Each rotor of our hexacopter stands at the end of an arm, and this is the arm's middle piece. All distances are from the aircraft's centre, along the arm.

The inner end sits in a clamp socket of 30.1 mm bore, from its floor at 211 mm to its mouth at 252 mm. The outer end sits in the motor pod's clamp, also 30.1 mm, which begins at 600 mm. There the piece stops against a rubber seal at 649 mm. Two locating screws fix its angle: an M2.5 from above at 236 mm and an M3 from below at 642 mm.

The rotor is at 700 mm and pulls up with 100 N at most. Three motor leads run inside, through openings of 22 mm at the inner end. Keep it light, and stiff enough that the rotor rises less than 10 mm. It gets chemical mist and rinsing. 600 a year.

The worst section is at the inner clamp's mouth, 448 mm from the rotor: 100 N there makes 45 N m. A stock tube of 30 × 1 mm has a section modulus of 639 mm³, so it sees 70 MPa, far below what 7075 bears. The rotor rises about 4.4 mm, which is inside the limit. The tube weighs 112 g, and its 28 mm bore is wider than the 22 mm openings that the leads pass.

It is sawn to 438 mm, from the socket's floor to the seal, and drilled in a jig. A 2.9 mm hole lies 25 mm from the inner end and a 3.4 mm hole 7 mm from the outer end, on opposite sides. Each goes through one wall only. Both lie inside the clamps, so the free length, where the tube bends unsupported, has no holes. After drilling the tube is black anodised, because bare 7075 pits in chemical mist, and the wall is only 1 mm.

The part in OpenSCAD (millimetres):

```openscad
// Arm tube. z runs outward from its inner end, which lies 211 mm from the aircraft's centre; -x points up.

$fn = 96;

CLEAR = [[2.5, 2.9], [3, 3.4], [4, 4.5], [5, 5.5], [6, 6.6]];  // ISO 273, medium
MOTOR_R = 700;
HINGE_R = 190;
ARM_D = 30;
ARM_WALL = 1;
SEAL_T = 3;
SOCKET_FLOOR = 21;
SOCKET_KEY_X = 46;
ROOT_KEY = 2.5;
POD_FLOOR = 48;
POD_KEY_X = -58;
ARM_L = MOTOR_R - POD_FLOOR - SEAL_T - HINGE_R - SOCKET_FLOOR;

// Along z; holes are [z, angle, screw size], each through one wall.
module tube(d, wall, length, holes = []) {
    difference() {
        linear_extrude(length)
            difference() {
                circle(d = d);
                circle(r = d / 2 - wall);
            }
        for (hole = holes)
            translate([0, 0, hole[0]])
                rotate([0, 90, hole[1]])
                    cylinder(d = lookup(hole[2], CLEAR), h = d);
    }
}

tube(ARM_D, ARM_WALL, ARM_L, [
    [SOCKET_KEY_X - SOCKET_FLOOR, 180, ROOT_KEY],
    [ARM_L + SEAL_T + POD_FLOOR + POD_KEY_X, 0, 3]
]);
```
